Bottom plate of a 38 kg restaurant robot that carries 20 kg; 3,000 a year, over mopped floors. Datum: midway between the drive wheels, y rearward, mm. Every position also exists at -x.
- Covers: inside an oval 372 wide, y -209 to 221. M4 at (157,-130), (169,-99), (179,-33), (168,105), (58,210).
- Castors at (83,-150) and (88,155), sweeping radius 40, removed downward. Bracket feet: M5 at (135,-126), (31,-174), (137,123), (39,187). Up to 170 N per castor.
- Wheels 165 x 45 at (143,0), with axle clamps 20 x 47 at x 100 and cables inboard to x 68, leave downward.
- Battery 110 x 154 at (0,20), with strap ears 44 wide from y -80 to 120, leaves downward on a lid: M5 at (66,-45), (66,65).
- Posts, screwed from below: M5 at (83.5,-97.5), (83.5,-78.5); M6 at (100,90).
- Sensor shelf M5 (25,-92); rubber stops M4 (100,42).
- Charging block M4 (27,174); its fin, 42 wide, passes with its screws at y 153 to 164.

Nearly everything that touches the floor hangs on this plate, and most of it must come out downward, so the plate is largely openings. I cut it by laser from 5 mm mild steel and powder-coat it. Steel suits the lowest place in the robot, where its weight steadies. At 5 mm an M5 screw finds a thread one diameter long, so castor feet, lid and shelf need no nuts.

The castor openings are 82 mm across in front and 84 mm behind, against a sweep of 80 mm. Outside them remains a rim of 5.8 mm in front and 6 mm behind. Each wheel has a slot of 55 x 170 mm, which joins a cut-out for the axle clamp and a rounded notch for the cable, so wheel and lead drop out together once the clamp is off. The battery's opening is 117 x 157 mm, crossed by a slot of 47 x 203 mm for the strap's ears. The post screws pass through clear holes, because their threads are in the posts.

CAD program (CadQuery, mm):

```python
"""Floor plate."""

import math
from itertools import accumulate
import cadquery as cq

WALL = 3
BASE_PLANS = [(40, 189.3, 213, 224.5, 2.7, 2.62), (120, 188.5, 206, 223, 2.63, 2.6), (127, 188.4, 205.5, 221, 2.62, 2.58),
              (142, 188.2, 204, 211.5, 2.61, 2.52), (150, 188.1, 203.5, 209.5, 2.6, 2.5), (172, 187.8, 202, 209.2, 2.58, 2.5),
              (206, 187.4, 188, 208.8, 2.65, 2.5), (390, 185.4, 181.5, 206.8, 2.75, 2.5)]
SHELL_FOOT = 52
WHEEL_D, WHEEL_W, WHEEL_X = 165, 45, 143
CASTOR_X = 83
CASTOR_Y = -150
ROCKER_X = 100
ROCKER_T = 20
PIVOT_Y = -88
CLAMP_Y = 14
AXLE_END = ROCKER_X - ROCKER_T / 2
CAP_SEAT = 2 * CLAMP_Y + 20
DROOP_Y = 42
POST_Y = 90
FRONT_PAIR = dict(x=CASTOR_X, y=CASTOR_Y, skew=25, feet=57, room=41)
REAR_PAIR = dict(x=88, y=155, skew=-33, feet=58, room=42)
WHEEL_ROOM, AXLE_ROOM, CABLE_ROOM = (WHEEL_W + 10, WHEEL_D + 5), (ROCKER_T + 3, CAP_SEAT + 4), (67, 18)  # the motor's cable bends up within the last
FLOOR_Z = 41
FLOOR_T = 5
FLOOR_TOP = FLOOR_Z + FLOOR_T
FORK_FEET = [(-16.5, y) for y in (-9.5, 9.5)]
BATTERY = (154, 110, 120)
BATTERY_Y = 20
STRAP_X = 91
HATCH_SCREWS = [(x, y) for x in (-66, 66) for y in (-45, 65)]
SHELF_FEET = [(x, -92) for x in (-25, 25)]
CONTACT_Y = 174
BLOCK_SCREW_X = 27
CONTACT_TAB = -18


def sin(degrees):
    return math.sin(math.radians(degrees))


def cos(degrees):
    return math.cos(math.radians(degrees))


def row_at(table, at):
    """The row of a table at this value of its first column."""
    low, high = next(((a, b) for a, b in zip(table, table[1:]) if at <= b[0]), table[-2:])
    t = max((at - low[0]) / (high[0] - low[0]), 0)
    return [a + (b - a) * t for a, b in zip(low[1:], high[1:])]


def oval(half, front, rear, n, inset=0.0, steps=10):
    """The right half of a full-cornered oval as points from -y to +y. n: 2 is an ellipse, 5 nearly square."""
    points = []
    for k in range(-steps, steps + 1):
        length, power = (front, rear)[k > 0], n[k > 0]
        c, s = abs(cos(90 * k / steps)), abs(sin(90 * k / steps))
        r = (c ** power + s ** power) ** (-1 / power)
        normal = cq.Vector((c * r) ** (power - 1) / half, (s * r) ** (power - 1) / length).normalized()
        x, y = half * c * r - inset * normal.x, length * s * r - inset * normal.y
        points.append((round(x, 9), math.copysign(y, k)))
    return points


def knots(points):
    return [0, *accumulate(math.dist(a, b) for a, b in zip(points, points[1:]))]


def half_ring(points):
    """A spline through the points, which leaves the middle plane squarely."""
    ways = [cq.Vector(1, 0, 0), cq.Vector(-1, 0, 0)]
    return cq.Edge.makeSpline([cq.Vector(*p) for p in points], tangents=ways, parameters=knots(points), scale=False)


def ring(points):
    """A closed wire from its right half."""
    right = half_ring(points)
    return cq.Wire.assembleEdges([right, right.mirror("YZ")])


def base_plan(z, inset=0.0):
    half, front, rear, *n = row_at(BASE_PLANS, z)
    return oval(half, front, rear, tuple(n), inset)


def round_the_base(z, inset, stations):
    """Places for screws on both sides, at these stations of the plan."""
    return [(side * round(x), round(y)) for side in (-1, 1) for x, y in (base_plan(z, inset)[k] for k in stations)]


SKIRT_SEATS = round_the_base(SHELL_FOOT, 10, (9, 13, 18))
BUMPER_SEATS = round_the_base(SHELL_FOOT, 10, (6, 7))
M4 = 4
M5 = 5
FREE = {3: 3.4, 4: 4.5, 5: 5.5, 6: 6.6}  # clearance holes

SIDES = (-1, 1)
CASTOR_FEET = [(s * kind["x"] + end * kind["feet"] * cos(kind["skew"]), kind["y"] + end * kind["feet"] * sin(s * kind["skew"]))
               for kind in (FRONT_PAIR, REAR_PAIR) for s in SIDES for end in SIDES]
FORK_HOLES = [(s * (ROCKER_X + x), PIVOT_Y + y) for s in SIDES for x, y in FORK_FEET]
POST_CENTRES, DROOP_STOPS = ([(s * ROCKER_X, y) for s in SIDES] for y in (POST_Y, DROOP_Y))
BLOCK_HOLES = [(s * BLOCK_SCREW_X, CONTACT_Y) for s in SIDES]


def opening(x, y, width, length, radius):
    """A cutter for a window with rounded corners."""
    return cq.Workplane(origin=(x, y, 0)).rect(width, length).extrude(FLOOR_T).edges("|Z").fillet(radius)


outline = cq.Sketch().face(ring(base_plan(FLOOR_TOP, WALL + 0.5))).clean()
plate = cq.Workplane("XY").placeSketch(outline).extrude(FLOOR_T)

for kind in (FRONT_PAIR, REAR_PAIR):
    plate = plate.pushPoints([(s * kind["x"], kind["y"]) for s in SIDES]).circle(kind["room"]).cutBlind(FLOOR_T)

for s in SIDES:  # a hub motor drops out here, with its cable, once its axle cap is off
    plate = (
        plate.cut(opening(s * WHEEL_X, 0, *WHEEL_ROOM, 10))
        .cut(opening(s * (ROCKER_X + 5), 0, AXLE_ROOM[0] + 10, AXLE_ROOM[1], 4))
        .pushPoints([(s * AXLE_END, 0)])
        .slot2D(2 * (AXLE_END - CABLE_ROOM[0]), CABLE_ROOM[1])
        .cutBlind(FLOOR_T)
    )

# the battery comes up through here on its hatch
plate = plate.cut(opening(0, BATTERY_Y, BATTERY[1] + 7, BATTERY[0] + 3, 3))
plate = plate.cut(opening(0, BATTERY_Y, 47, 2 * STRAP_X + 21, 4))
# the contacts' tabs pass here
plate = plate.cut(opening(0, CONTACT_Y + CONTACT_TAB + 2, 46, 16, 4))

clear = [(FREE[6], POST_CENTRES), (FREE[5], FORK_HOLES)]
tapped = [(M5, CASTOR_FEET + HATCH_SCREWS + SHELF_FEET),
          (M4, SKIRT_SEATS + BUMPER_SEATS + BLOCK_HOLES + DROOP_STOPS)]
for d, points in clear + tapped:
    plate = plate.pushPoints(points).circle(d / 2).cutBlind(FLOOR_T)

result = plate
```
